This is the left side of a wooden drawer that holds 5 kg. Measure from its lower edge, its outer face and the inner face of the drawer front.

- The front is 20 thick; no joint may show through it.
- The fixed runner occupies heights 58.4 to 79.6 and reaches 5.2 inside the outer face. Its rounded nose is 10 behind the datum when shut and must stop the drawer there. The drawer's weight rests on its top.
- A 6 mm bottom sheet has its underside at 8.7 and extends 5.5 into the side.
- The drawer back, 16 thick, starts at 317 and enters 5.
- A rail passes over at 126.5; the case back is at 354.

When open, the lower edge slides on a glide with 64 N. A hard tug puts 125 N through the front joint. Humidity varies. Ten thousand are needed yearly.

Two grooves from opposite faces set the thickness. The runner groove is 6 mm deep outside and the back's housing 5 mm deep inside; in 15 mm oak, 4 mm remains where they cross. The side is 120 mm high, 6.5 mm below the rail, and ends 4 mm short of the case back.

The runner groove is 22 mm high. Its upper wall lies on the runner and 0.8 mm is free below, for swelling. Its round front end is the closing stop.

Five dovetails lock the front joint against the tug. They reach 14 mm into the front, which leaves 6 mm of cover. Each neck is 10.6 × 7 mm, so 125 N gives 0.3 MPa. The tails use only the outer 7 mm of thickness, which leaves room for the round ends of routed sockets. Their roots have a 2 mm radius for the cutter.

The bottom groove is 6.6 mm wide and takes slightly thick plywood. All is cut with the board lying flat.

The model, in CadQuery:

```python
"""Drawer side left. The outer face is x = 0, the front's inner face y = 0."""

from math import radians, tan
import cadquery as cq

POST_D = 35
BLADE_D = 75
OPENING_H = 141
EASE = 1  # on planed edges
FIT = 0.2  # room for glue
GAP = 1.5
FRONT_T, DRAWER_L, STROKE = 20, 370, 250
SIDE_H, SIDE_T = 120, 15
DRAWER_BACK_T = 16
HOUSING_DEPTH = 5
BOTTOM_GROOVE_W, BOTTOM_GROOVE = 6.6, 6  # takes plywood that is 0.4 over its size
TAILS, TAIL_L, TAIL_W, TAIL_T, TAIL_ANGLE = 5, 12, 14, 7, 8  # half-blind dovetails
TAIL_R, SEAT = 2, 2  # their roots are round, and each side stands in a shallow rebate of the front
TRACK_H, TRACK_DEPTH, TRACK_R = 22, 6, 6.5  # the groove that rides on the runner
RUNNER_PLAY = 0.8
NOSE_L = 5
STOP_T = 12
SIDE_L = DRAWER_L - FRONT_T
TAIL_PITCH = SIDE_H / TAILS
TAIL_Z = [(n + 0.5) * TAIL_PITCH for n in range(TAILS)]
TAIL_NECK = TAIL_W - 2 * TAIL_L * tan(radians(TAIL_ANGLE))
TRACK_Y, TRACK_Z = POST_D - NOSE_L - FRONT_T, (OPENING_H - RUNNER_PLAY) / 2 - GAP
BOTTOM_Z = TAIL_Z[0] - BOTTOM_GROOVE_W / 2  # level with the lowest tail, which covers the end of the front's own groove
DRAWER_BACK_Y = BLADE_D - FRONT_T + STROKE + STOP_T

part = (
    cq.Workplane("XY", origin=(0, -SEAT, 0))
    .box(SIDE_T, SEAT + SIDE_L, SIDE_H, centered=False)
    .edges("|Y")
    .fillet(EASE)
)

outline = [(0, EASE), (-SEAT, EASE)]
for z in TAIL_Z:
    outline += [
        (-SEAT, z - TAIL_NECK / 2),
        (-SEAT - TAIL_L, z - TAIL_W / 2),
        (-SEAT - TAIL_L, z + TAIL_W / 2),
        (-SEAT, z + TAIL_NECK / 2),
    ]
outline += [(-SEAT, SIDE_H - EASE), (0, SIDE_H - EASE)]
roots = cq.selectors.BoxSelector(
    (0, -SEAT - 1, 2 * EASE), (TAIL_T, -SEAT + 1, SIDE_H - 2 * EASE)
)
tails = (
    cq.Workplane("YZ")
    .polyline(outline)
    .close()
    .extrude(TAIL_T)
    .edges("|X")
    .edges(roots)
    .fillet(TAIL_R)
)

track = (
    cq.Workplane("YZ")
    .center(TRACK_Y + DRAWER_L / 2, TRACK_Z)
    .rect(DRAWER_L, TRACK_H)
    .extrude(TRACK_DEPTH)
    .edges("|X")
    .fillet(TRACK_R)
)

bottom_groove = cq.Workplane("XY", origin=(SIDE_T - BOTTOM_GROOVE, -TAIL_L, BOTTOM_Z)).box(
    BOTTOM_GROOVE, DRAWER_L, BOTTOM_GROOVE_W, centered=False
)

housing = cq.Workplane(
    "XY", origin=(SIDE_T - HOUSING_DEPTH, DRAWER_BACK_Y + DRAWER_BACK_T / 2, 0)
).box(HOUSING_DEPTH, DRAWER_BACK_T + FIT, SIDE_H, centered=(False, True, False))

result = part.union(tails).cut(track).cut(bottom_groove).cut(housing)
```
